- Presses a rubber pad on the upper edge of a plug-in card, so that the card stays seated in transport.
- Datum: the axis of the 3 mm rod it swings on, at the arm's middle; x sideways, y back, z up; mm.
- Sheet above: underside at z 1.75, with a window 15 wide and 20 long over the rod. Neighbouring arms are 20.32 away, with 3 wide rod hooks halfway.
- Slider that moves it: 10 wide. Its nose, radius 1.5, runs at z -1.95 from y 46 (arm level) to y 14 (arm down). Below the nose hangs a crossbar, 8 wide and 2.4 thick, on a neck 3 wide; 2.2 is free between nose and crossbar.
- Pad: 10.4 wide, 16 long, glued on with its middle at y 76. It must drop at least 18.
- Load: 10 N upward at the pad.
- Up to 60 °C, flame-retardant. 21,000 a year.

The nose keeps its height, so the arm needs a ramp for it. At 7.5 degrees, 32 of travel gains 4.2 mm. At 14 from the rod that swings the arm about 17 degrees, and the pad drops some 22.

The ramp is 2 thick, which leaves 0.1 on each side between nose and crossbar. A slot 3.4 wide lets the neck through, so the slider also lifts the arm again.

Two rails, 7.5 deep and 10.6 apart, guide the slider and carry the bending. With the nose at 14, the pad's 10 N gives 620 N mm, about 18 MPa, under half of what ABS bears at room temperature. At 60 °C it bears less and creeps, so that is to be tested. The rails end in a flat shoe, 16 long, for the pad.

The hub is 8.6 across and reaches up into the window; thin wings before and behind it cover most of the opening. I mould the arm in flame-retardant ABS. The mould parts at the top of the rails, and a side core forms the bore, tapered from 3.1 to 3.4.

The model, in CadQuery:

```python
"""Holder arm. Swings on the rod. The slider lies between its two rails and wedges the ramp down; the pad sits under its shoe."""

from math import cos, radians, sin, tan
import cadquery as cq

T = 1.2
DRAFT = 1
BRIDGE_Z = 156.8
HOLDER_WINDOW = (15, 20)
HOLDER_Y = 328
THUMB_Y = 377
ROD_D = 3
ROD_HOOK = (3, 12, 4.5)
ROD_Z = BRIDGE_Z - ROD_HOOK[2] + T + ROD_D / 2 + 0.05       # it lies in its hooks
ARM_LENGTH, ARM_WIDTH, ARM_HUB, ARM_WALL, SHOE = 76, 14.4, 8.6, 2, 16
ARM_BORE = (ROD_D + 0.1, ROD_D + 0.4)       # tapered, for its core
RAIL_GAP, RAIL_DEPTH, RAMP_ANGLE, RAMP_END, RAMP_SLOT = 10.6, 7.5, 7.5, 50, (9, 3.4)
SLIDER = (10, 9, 5.2)
NOSE_RADIUS = 1.5
TEE_LEAN = 16
NOSE = cq.Vector(NOSE_RADIUS - SLIDER[1] / 2, NOSE_RADIUS - SLIDER[2])
NOSE_TO_TEE = cq.Vector(-sin(radians(TEE_LEAN)), -cos(radians(TEE_LEAN)))
NOSE_TO_RAMP = NOSE_RADIUS + 0.1 + ARM_WALL / 2
RAMP_AT = NOSE + NOSE_TO_TEE * NOSE_TO_RAMP + cq.Vector(THUMB_Y - HOLDER_Y, BRIDGE_Z - ROD_Z)        # where the parked slider has it, from the rod


def mirrored(points):
    """A section from its right half, which is given from the middle outward."""
    return [(-x, y) for x, y in reversed(points)] + points


def ramp_top():
    """The ends of the sloping face that the slider's nose runs on."""
    slope = tan(radians(RAMP_ANGLE))
    return (
        cq.Vector(RAMP_AT.x + RAMP_AT.y / slope, ARM_WALL / 2),
        cq.Vector(RAMP_END, RAMP_AT.y - (RAMP_END - RAMP_AT.x) * slope + ARM_WALL / 2),
    )


def tapered_bar(*levels):
    """A bar that runs the whole length of the arm; its section is given as (half width, z)."""
    return cq.Workplane("XZ").polyline(mirrored(list(levels))).close().extrude(ARM_LENGTH + SHOE, both=True)


def slider_room():
    """The hollow between the arm's rails, over the ramp."""
    (start, end), lean = ramp_top(), RAIL_DEPTH * tan(radians(DRAFT))
    return (
        cq.Workplane("YZ")
        .polyline([start, end, (end.x + 1, start.y)])
        .close()
        .extrude(ARM_WIDTH, both=True)
        .intersect(tapered_bar((RAIL_GAP / 2 + 0.1, -RAIL_DEPTH), (RAIL_GAP / 2 + 0.1 + 2 * lean, RAIL_DEPTH)))
    )


(start, end), lean, tip = ramp_top(), RAIL_DEPTH * tan(radians(DRAFT)), ARM_LENGTH + SHOE / 2
half, gap, wing, wall = ARM_WIDTH / 2, RAIL_GAP / 2, HOLDER_WINDOW[1] - 3, cq.Vector(0, ARM_WALL)

# rails
arm = (
    cq.Workplane("YZ")
    .polyline([(0, 0), (0, -ARM_WALL), (start.x, -RAIL_DEPTH), (end.x, -RAIL_DEPTH), (tip - 0.2, -2 * ARM_WALL), (tip, 0)])
    .close()
    .extrude(half, both=True)
    .cut(tapered_bar((gap + lean, -RAIL_DEPTH), (gap, 0)))
)

# ramp and shoe
ramp = (
    cq.Workplane("YZ")
    .polyline([(0, start.y), (0, -start.y), start - wall, end - wall, end, start])
    .close()
    .extrude(gap + 0.4, both=True)
)
shoe = cq.Workplane(origin=(0, ARM_LENGTH - 0.2, -ARM_WALL / 2)).box(2 * (gap + 0.4), SHOE, ARM_WALL)
slot = cq.Workplane(origin=(0, RAMP_SLOT[0], -RAIL_DEPTH)).box(
    RAMP_SLOT[1], end.x - RAMP_SLOT[0], start.y + RAIL_DEPTH, centered=(True, False, False)
)
arm = arm.union(ramp).union(shoe).cut(slider_room()).cut(slot)

# hub, and the wing that closes the window
hub = cq.Workplane("YZ").circle(ARM_HUB / 2).extrude(half, both=True)
arm = (
    arm.union(hub)
    .union(cq.Workplane().box(ARM_WIDTH, wing, ARM_WALL))
    .intersect(tapered_bar((half - lean, -RAIL_DEPTH), (half, 0), (half - lean, RAIL_DEPTH)))
)
bore = cq.Solid.makeCone(ARM_BORE[0] / 2, ARM_BORE[1] / 2, ARM_WIDTH, cq.Vector(-half, 0, 0), cq.Vector(1, 0, 0))

result = arm.cut(cq.Workplane(obj=bore))
```
